- Holds a side lamp out from a crawler's camera carrier and leads its wires in.
- Datum: the carrier's middle plane, outwards.
- Carrier: side face at 31 mm, with a 10 mm bore that goes in to 10 mm. Its wiring room opens into the bore inside 12 mm. An M4 set screw can press on the stem at 26 mm.
- Lamp: its axis lies at 71 mm, square to the stem. A flat seat at 64 mm has an M8 × 1 thread behind it, for a stub of up to 9 mm.
- Wires: a lead 1.5 mm thick.
- Knocks on the lamp, which reaches 45 mm ahead of the stem: up to 100 N.
- Under 10 m of water, with gas at 1 bar inside.
- Wanted: 400 a year.

Turned from 6061-T6 bar, the stem is a tube in three steps. The inner 17 mm are 9.96 mm thick and slide into the carrier. An O-ring groove near the inner end lies deeper than the set screw, so the screw's hole stays outside the seal. On its way in, though, the ring is squeezed by 0.35 mm and passes that hole, whose edge can cut it. The carrier's designer is therefore asked to round the edge by 0.5 mm inside the bore, from the thread's 4 mm out to 5 mm. The ring bulges into the hole by 0.35 mm at most, so it meets only the rounding and no thread. It is greased before the stem goes in. Between carrier and lamp the stem is 12 mm thick, and its two shoulders seat on both. The M8 × 1 stub, with a 1.5 mm relief, screws into the lamp with sealant.

Level with the stem, a 100 N knock puts 100 × 40 mm = 4 N m on the 9.96 mm tube, or 44 MPa. At the lamp's front, a sideways knock bends the relief with 4.5 N m, at most 184 MPa against a yield near 276. An upward one twists the stem as hard; whether the set screw holds that is to be tested.

The bore narrows to 4 mm before it reaches the stub, which leaves 1.3 mm of wall at the relief.

Nothing plugs the bore round the wires, so a flooded lamp can wet the carrier.

The model, in build123d:

```python
"""Lamp stem."""

from build123d import *

GROOVE = {1.5: (2, 1.15), 2: (2.7, 1.55)}  # O-ring cord: groove width and depth
LEAD = 0.5  # lead-in of bores and shaft ends
CARRIER_Y = 31
WELL_Y = 12
SIDE_LAMP = (71, -51)
STEM_D = 10
LAMP_SEAT = 7
STEM_STUB = 9


def stepped(start, *steps, ends=(LEAD, LEAD)):
    """Radius and place along a row of diameters, each given as (diameter, where it ends), with a chamfer at both ends (negative in a bore)."""
    line, z = [], start
    for d, to in steps:
        line += [(d / 2, z), (d / 2, to)]
        z = to
    (r0, z0), (r1, z1), (a, b) = line[0], line[-1], ends
    first = [(r0 - a, z0), (r0, z0 + abs(a))] if a else line[:1]
    last = [(r1, z1 - abs(b)), (r1 - b, z1)] if b else line[-1:]
    return first + line[1:-1] + last


def half_section(outside, inside=None):
    """The half section of a turned piece, to revolve about z."""
    inside = inside or [(0, outside[0][1]), (0, outside[-1][1])]
    with BuildSketch(Plane.XZ) as section:
        Polygon(*outside, *inside[::-1], align=None)
    return section.sketch


STEM_START, STEM_COLLAR = WELL_Y + 2, SIDE_LAMP[0] - LAMP_SEAT
STEM_RING_Y, STEM_STEP = STEM_START + 4, STEM_START + 32

width, depth = GROOVE[1.5]
with BuildPart() as stem:
    outside = stepped(STEM_START, (STEM_D - 0.04, STEM_RING_Y - width / 2), (STEM_D - 2 * depth, STEM_RING_Y + width / 2), (STEM_D - 0.04, CARRIER_Y),
                      (12, STEM_COLLAR), (6.6, STEM_COLLAR + 1.5), (8, STEM_COLLAR + STEM_STUB), ends=(LEAD, 0.7))
    revolve(half_section(outside, stepped(STEM_START, (5, STEM_STEP), (4, STEM_COLLAR + STEM_STUB), ends=(0, 0))), Axis.Z)

result = stem.part
```
